- Holds the levelling screw at the lower end of a table leg.
- Datum: the tube's axis and its lower end. The tube is 80 x 80 x 4 mm, 72 mm inside, with 4 mm inner corners.
- The tube's own weld seam may stand proud inside, in the middle of any side. A 5 mm drain hole lies in the middle of one side, 9 mm above the end.
- The levelling screw is M24 x 3, on the tube's axis, with a lock nut 36 mm across flats jammed from below.
- Load: 12 kN upward, 45 Nm of bending from the screw.
- Once it is in the tube, it can be reached only from outside; wash water must get past it.
- Annual need: 1,600.

A laser-cut S235 block, 70.8 mm square, slides into the 72 mm opening. It is pushed against two sides, which square it, and the weld bridges the 1.2 mm gap at the other two. The hole is offset 0.6 mm in the block both ways, so it still falls on the tube's axis. Corners of 6 mm radius clear the tube's 4 mm.

The thickness of 25 mm gives the M24 thread a full diameter of length. It is tapped after welding.

Each side has a hollow 3 mm deep and about 16 mm wide. All four are alike, so the tube's seam and drain hole are cleared whichever way round the block goes in, and water runs out past it.

The block stands 3 mm out of the tube for a 3 mm fillet. About 210 mm of weld carries 12 kN at 27 MPa. The 45 Nm of bending adds up to 6 MPa, so the weld sees about 33 MPa, which is little for S235.

The part in CadQuery (millimetres):

```python
"""Bottom plate. Its origin is on the tube's axis at the block's lower face, 3 mm below the tube's end."""

import cadquery as cq

TUBE = 80
TUBE_WALL = 4
BOTTOM_T, BOTTOM_R = 25, 6  # tapped for the foot
BOTTOM_PLAY = 1.2  # two edges square it in the tube; the weld bridges this gap at the other two
SCALLOP_R, SCALLOP_DEPTH = 12, 3  # clears the tube's seam and the drain hole, whichever way round
THREAD_D = 24

side = TUBE - 2 * TUBE_WALL - BOTTOM_PLAY
bottom = (
    cq.Workplane("XY")
    .box(side, side, BOTTOM_T, centered=(True, True, False))
    .edges("|Z")
    .fillet(BOTTOM_R)
    .polarArray(side / 2 + SCALLOP_R - SCALLOP_DEPTH, 0, 360, 4)
    .circle(SCALLOP_R)
    .cutBlind(BOTTOM_T)
    .translate((BOTTOM_PLAY / 2, BOTTOM_PLAY / 2, 0))
)
thread = cq.Workplane("XY").circle(THREAD_D / 2).extrude(BOTTOM_T)

result = bottom.cut(thread)
```
